- Protects the sheet aluminium floor of a robot's hull from a drive chain that has been left to run slack.
- Two M4 studs stand in the floor, 220 apart along the chain; their midpoint is the datum.
- The chain runs parallel to the studs' line, 15.7 to one side of it. It is 7.4 wide over its pins.
- Its lower run is free for at least 420, and the middle of that run lies within 40 of the datum.
- A properly set chain runs clear above and must stay clear.
- Contact is rubbing only, by steel links at about 0.3 m/s, with no oil.
- The temperature may move 40 K either way.
- 80 a year.

Steel links should slide on something that wears instead of the floor, and that needs no oil. Acetal does this. A 2 mm sheet is enough for occasional rubbing, and takes little of the chain's clearance. It is laser cut.

The strip is 300 long, since a slack chain hangs lowest near the middle of its run. At 30 wide it reaches from beyond the chain to beyond the studs. Both holes lie 8 off its centre line, away from the chain, so the nuts stand well beside the links.

Acetal grows about 0.8 mm more than aluminium over 220 mm and 40 K. One hole is therefore round, 4.5 mm, and fixes the strip. The other is a slot 7.5 long, which lets it move 1.75 either way so that it doesn't buckle up toward the chain. This works only if the nut over the slot doesn't clamp the strip: held tight at both ends, it would bow up by about 8 mm when warm. That nut is therefore a self-locking one, run down to the strip and backed off half a turn.

The part in FreeCAD (millimetres):

```python
"""Wear strip."""

import FreeCAD as App
import Part
from FreeCAD import Vector

WEAR_STRIP = (30, 300, 2)
WEAR_STRIP_HOLES = [(8, -110), (8, 110)]
CLEAR = {3: 3.4, 4: 4.5, 5: 5.5, 6: 6.6, 8: 8.4}


def panel(x0, x1, y0, y1, t, r):
    box = Part.makeBox(x1 - x0, y1 - y0, t, Vector(x0, y0, 0))
    corners = [e for e in box.Edges if abs(e.CenterOfMass.z - t / 2) < 1e-6]
    return box.makeFillet(r, corners)


def slot(x, y, between, d, t):
    """A slot along y, with its round ends centred the given distance apart."""
    r, y0, y1 = d / 2, y - between / 2, y + between / 2
    a, b = Vector(x + r, y1, 0), Vector(x - r, y1, 0)
    c, e = Vector(x - r, y0, 0), Vector(x + r, y0, 0)
    wire = Part.Wire([
        Part.Arc(a, Vector(x, y1 + r, 0), b).toShape(),
        Part.LineSegment(b, c).toShape(),
        Part.Arc(c, Vector(x, y0 - r, 0), e).toShape(),
        Part.LineSegment(e, a).toShape(),
    ])
    return Part.Face(wire).extrude(Vector(0, 0, t))


def make_wear_strip():
    """One of its holes is a slot, so that it can grow when warm. The origin is the middle of its underside: the studs' midpoint lies at x = 8, and the chain runs along y at x = -7.7."""
    (width, length, t), (fixed, free) = WEAR_STRIP, WEAR_STRIP_HOLES
    wear = panel(-width / 2, width / 2, -length / 2, length / 2, t, 3)
    wear = wear.cut(Part.makeCylinder(CLEAR[4] / 2, t, Vector(*fixed, 0)))
    return wear.cut(slot(*free, 3, CLEAR[4], t))


result = make_wear_strip()
Part.show(result)
```
